This plate carries a router's vertical screw slide and bolts into a channel 115 mm wide. Datum: drive end, centreline, top face; sizes in mm.

- Channel floor: M5 threads at x 79, 111, 243, 275, y ±15, with countersunk screws from above.
- Screw housing, foot 25 × 60 from x 0: M6 threads at x 6 and 19, y ±23; only the pair at x 6 gets screws, reaching 9 deep. Dowels, 5 diameter, at x 12.5, y ±16.
- Two rails, x 5 to 305, centred at y ±43, feet reaching 8 outward: M5 screws at x 70, 155, 288, y ±28, reaching 11 deep. Dowels, 5 diameter, at x 80 and 230, y ±28.
- M5 × 20 screws from below, at x 35, 115, 195, 275, y ±43, must reach 15 above the top.

All dowels stand 4 proud. Nothing may project underneath. Thrust is 2.1 kN, 25 above the top; one screw from below may pull 2.1 kN. Keep it under 1.5 kg. Dry chips and dust. 20 a year.

The plate must locate two rails and a housing to each other, so I mill the top face and all the dowel seats in one set-up. Aluminium 6061-T6 at 310 × 102 × 12 mm weighs 1.0 kg; steel would weigh 3 kg.

The screws from below settle the thickness. To reach 15 mm above the top, a 20 mm screw needs its head seat 5 mm below it. A counterbore 7 mm deep then hides the 5 mm head with 2 mm to spare, which makes 12 mm. That also holds the 9 and 11 mm screw depths.

The width ends flush with the rails' outer feet, 51 mm from the centreline. It leaves 3.25 mm of wall beside the 9.5 mm counterbores and 6.5 mm each side in the channel.

Dowel holes are reamed to 4.97 mm for a press fit. They go right through, so a pin can be driven out. The eight mounting holes are countersunk to 11.2 mm, which keeps their heads out of the way of the slide.

CAD program (build123d, mm):

```python
"""Base plate. z = 0 is its underside; the brief's datum, the top face, lies at z = 12."""

from build123d import *

CLEARANCE = {3: 3.4, 4: 4.5, 5: 5.5, 6: 6.6}
LEAD_IN = 0.3  # chamfer at the mouth of holes
PLATE_L, PLATE_W, PLATE_T = 310, 102, 12
PLATE_EDGE, PLATE_CORNER = 0.4, 1
MOUNT_X = (95, 259)  # two patterns, one under each end of the stroke, bolt the plate to the router's cross carriage
MOUNT_PITCH = (32, 30)
MOUNT_THREAD, MOUNT_SINK = 5, 11.2  # ISO 10642 M5
DOWEL_PRESS = 4.97
RAIL_L, RAIL_Y = 300, 43
RAIL_X = (PLATE_L - RAIL_L) / 2
RAIL_PITCH = 150
RAIL_STATIONS = [(RAIL_L + side * RAIL_PITCH) / 2 for side in (-1, 1)]  # dowels, from the rail's drive end
FOOT_HOLE_Y = 15
FOOT_SCREWS = [65, 150, 283]
FOOT_THREAD = 5
WEB_PITCH, WEB_COUNT = 80, 4  # in place of the outer foot's screws, these draw the web down from below, in line with the shaft
WEB_SCREWS = [RAIL_L / 2 + (k - (WEB_COUNT - 1) / 2) * WEB_PITCH for k in range(WEB_COUNT)]
WEB_CBORE, WEB_CBORE_H = 9.5, 7  # in the plate's underside; the tips stay 2 under the shaft
SHAFT_THREAD = 5
HOUSING_L = 25
HOUSING_PITCH = (13, 46)
HOUSING_THREAD = 6
HOUSING_DOWEL_Y = 16


def grid(pitch, centre=(0, 0)):
    """The four corners of a rectangular hole pattern."""
    return [(centre[0] + i * pitch[0] / 2, centre[1] + j * pitch[1] / 2) for i, j in ((-1, -1), (1, -1), (1, 1), (-1, 1))]


HOUSING_HOLES = grid(HOUSING_PITCH, (HOUSING_L / 2, 0))
HOUSING_DOWELS = [(HOUSING_L / 2, side * HOUSING_DOWEL_Y) for side in (-1, 1)]
MOUNT_HOLES = [hole for x in MOUNT_X for hole in grid(MOUNT_PITCH, (x, 0))]
RAIL_HOLES = [(RAIL_X + x, side * (RAIL_Y - FOOT_HOLE_Y)) for side in (-1, 1) for x in FOOT_SCREWS]
WEB_HOLES = [(RAIL_X + x, side * RAIL_Y) for side in (-1, 1) for x in WEB_SCREWS]
RAIL_DOWELS = [(RAIL_X + x, side * (RAIL_Y - FOOT_HOLE_Y)) for side in (-1, 1) for x in RAIL_STATIONS]
DOWELS = [*RAIL_DOWELS, *HOUSING_DOWELS]

with BuildPart() as plate:
    with BuildSketch():
        RectangleRounded(PLATE_L, PLATE_W, PLATE_CORNER, align=(Align.MIN, Align.CENTER))
    extrude(amount=PLATE_T)
    chamfer(plate.edges().filter_by(Plane.XY), PLATE_EDGE)
    for holes, d in ((HOUSING_HOLES, HOUSING_THREAD), (RAIL_HOLES, FOOT_THREAD), (DOWELS, DOWEL_PRESS)):
        with Locations(*[(x, y, PLATE_T) for x, y in holes]):
            CounterSinkHole(d / 2, d / 2 + LEAD_IN, counter_sink_angle=90)
    with Locations(*[(x, y, PLATE_T) for x, y in MOUNT_HOLES]):
        CounterSinkHole(CLEARANCE[MOUNT_THREAD] / 2, MOUNT_SINK / 2, counter_sink_angle=90)
    chamfer(plate.faces().sort_by(Axis.Z)[0].inner_wires().edges(), LEAD_IN)
    with Locations(*[Location((x, y, 0), (180, 0, 0)) for x, y in WEB_HOLES]):
        CounterBoreHole(CLEARANCE[SHAFT_THREAD] / 2, WEB_CBORE / 2, WEB_CBORE_H)

result = plate.part
```
